- Purpose: holds one end of a fixed steel axle in the frame of a pool cleaner's gear train.
- Datum: the frame cheek's outer face at the lower edge of the hole for this piece, carried square to the axle's axis.
- Cheek: about 2.5 mm thick at the axis, each face drafted 0.6° so that it thins toward its top, with an 18.1 mm hole. Two windows, 7.1 mm wide, lie on opposite sides from 12.8 to 16.0 mm off the axis.
- Axle: 6 mm, its end 4.3 mm outside the datum. It is loose endwise and needs some float.
- A gear hub on the axle ends about 4.2 mm inside the datum and runs against this piece.
- Load: up to 47 N across the axle, 9 N outward from the gear.
- Fitted and removed from outside by fingers alone.
- Sandy, chlorinated water.
- 60,000 a year, two in each cleaner.

Removal by fingers decides the form: a squeeze clip in acetal, injection moulded along the axle's axis. Two legs, 1.8 mm thick, hang from a bridge 16 mm above the cheek, and their barbs catch 0.8 mm behind it. On the way in a leg bends 0.8 mm over 18.9 mm, a strain of 1.5 x 1.8 x 0.8/18.9² = 0.6 %, which acetal takes repeatedly. The legs step outward near the cheek to give the fingers a pad.

A rim fits the 18.1 mm hole and centres the plug, so the latch carries no side load. The 6.1 mm socket bears on about 7 mm of axle between the chamfers: 47 N over 6 x 7 mm is 1.1 MPa. Its floor leaves the axle 0.4 mm of float. The socket's boss, 10.2 mm across, reaches inward to 4.15 mm and is the thrust face for the gear hub. The pedestal is hollow, so that no thick section sinks.

The model, in CadQuery:

```python
"""Shaft plug. It centres the axle in the cheek, and comes out by a squeeze of its two legs.
z = 0 is the cheek's outer face at the hole's lower edge, and z runs outward along the axle."""

import math
import cadquery as cq

DRAFT = 0.6  # degrees, on hidden moulded walls
SLOPE = math.tan(math.radians(DRAFT))
LATCH_PLAY = 0.25  # behind a barb, so that it drops in at the worst sizes
DECK_Z = 19
AXLE_Z = 76
AXLE_D = 6
AXLE_HALF = 64
AXLE_FLOAT = 0.4
CHEEK_IN, CHEEK_OUT = 56.5, 60.2
HUB_END = 55.5
HUB_D = 12
PLUG_D = 18
CLIP_POST = 9
CLIP_STAND = 16
CLIP_PAD = 9
CLIP_RAISE = 1
CLIP_GAP = 5
CLIP_LEG_T = 1.8
CLIP_LEG_W = 7
CLIP_BARB = 0.8
AXLE = (0, AXLE_Z)


def turned(*profile):
    """The body of a profile (r, z) about Z."""
    return cq.Workplane("XZ").polyline(profile).close().revolve(360, (0, 0, 0), (0, 1, 0))


def peg(d, z0, z1, slope=SLOPE):
    """A round body that is d across at z0 and narrows toward z1."""
    return turned((0, z0), (d / 2, z0), (d / 2 - slope * abs(z1 - z0), z1), (0, z1))


def tapered(*levels):
    """A block through rectangles (z, x0, x1, y0, y1)."""
    wires = [
        cq.Wire.makePolygon([(x0, y0, z), (x1, y0, z), (x1, y1, z), (x0, y1, z)], close=True)
        for z, x0, x1, y0, y1 in levels
    ]
    return cq.Workplane(obj=cq.Solid.makeLoft(wires, True))


def rib(x0, x1, y0, y1, z0, z1, slope=SLOPE):
    """A block that narrows from z0 toward z1."""
    less = slope * abs(z1 - z0)
    return tapered((z0, x0, x1, y0, y1), (z1, x0 + less, x1 - less, y0 + less, y1 - less))


CLIP_TOP = CLIP_STAND + 2.2


def clip_seat(at, post=CLIP_POST):
    """The cheek's outer face at the pedestal's lower edge, measured along the axle from the cleaner's middle."""
    return CHEEK_OUT - SLOPE * (at[1] - post / 2 - DECK_Z)


def clip_leg(at, post):
    """Its levels (z, inner x, outer x, half width) from the bridge to the catch; it steps out to a pad for the finger."""
    catch = CHEEK_IN + SLOPE * (at[1] - CLIP_LEG_W / 2 - DECK_Z) - clip_seat(at, post) - LATCH_PLAY
    levels = ((CLIP_STAND, -CLIP_RAISE - 0.15), (CLIP_PAD + 2, -CLIP_RAISE - 0.1), (CLIP_PAD, -0.05), (catch, 0.1))
    return [(z, post / 2 + CLIP_GAP + out, post / 2 + CLIP_GAP + CLIP_LEG_T + out, CLIP_LEG_W / 2 + SLOPE * z) for z, out in levels]


def clip_head(at, post=CLIP_POST):
    """A bridge on a hollow pedestal, with two legs whose barbs catch behind the cheek."""
    leg, wide, foot, more = clip_leg(at, post), CLIP_LEG_W / 2 + 0.7, post / 2 + 1.5, SLOPE * CLIP_TOP
    root, (catch, inner, outer, half) = leg[0][2], leg[-1]
    barb = [(catch, inner, outer + 0.1 + CLIP_BARB, half), (catch - 0.5, inner + 0.01, outer + 0.08 + CLIP_BARB, half - 0.01), (catch - 2.2, inner + 0.1, outer - 0.3, half - 0.1)]
    head = tapered(
        (CLIP_TOP, 0.03 - root, root - 0.03, -wide - 0.03, wide + 0.03),
        (CLIP_STAND, -root, root, -wide, wide),
    ).union(
        tapered(
            (CLIP_TOP, -foot - more, foot + more, -post / 2 - more, post / 2 + more),
            (0, -foot, foot, -post / 2, post / 2),
        )
    )
    for levels in (leg, barb):
        block = tapered(*((z, x0, x1, -y, y) for z, x0, x1, y in levels))
        head = head.union(block).union(block.rotate((0, 0, 0), (0, 0, 1), 180))
    return head.cut(clip_hollow(post))


def clip_hollow(post=CLIP_POST):
    return rib(0.7 - post / 2, post / 2 - 0.7, 2 - post / 2, post / 2 - 2, CLIP_TOP, 2)


PLUG_FLOOR, PLUG_MOUTH = (x - clip_seat(AXLE, PLUG_D) for x in (AXLE_HALF + AXLE_FLOAT, HUB_END + 0.05))


def plug_socket():
    r = AXLE_D / 2 + 0.05
    return turned((0, PLUG_FLOOR), (r, PLUG_FLOOR), (r, PLUG_MOUTH + 0.5), (r + 0.4, PLUG_MOUTH), (0, PLUG_MOUTH))


r, hub = PLUG_D / 2, HUB_D / 2 - 0.9
plug = (
    clip_head(AXLE, PLUG_D)
    .union(turned((r - 1.8, 0), (r - 1.7, -2.8), (r - 0.45, -2.8), (r - 0.03, -2.3), (r - 0.01, 0)))
    .union(peg(2 * hub, 0, PLUG_MOUTH))
    .union(peg(2 * hub, 2, PLUG_FLOOR + 2))
    .cut(plug_socket())
)

result = plug
```
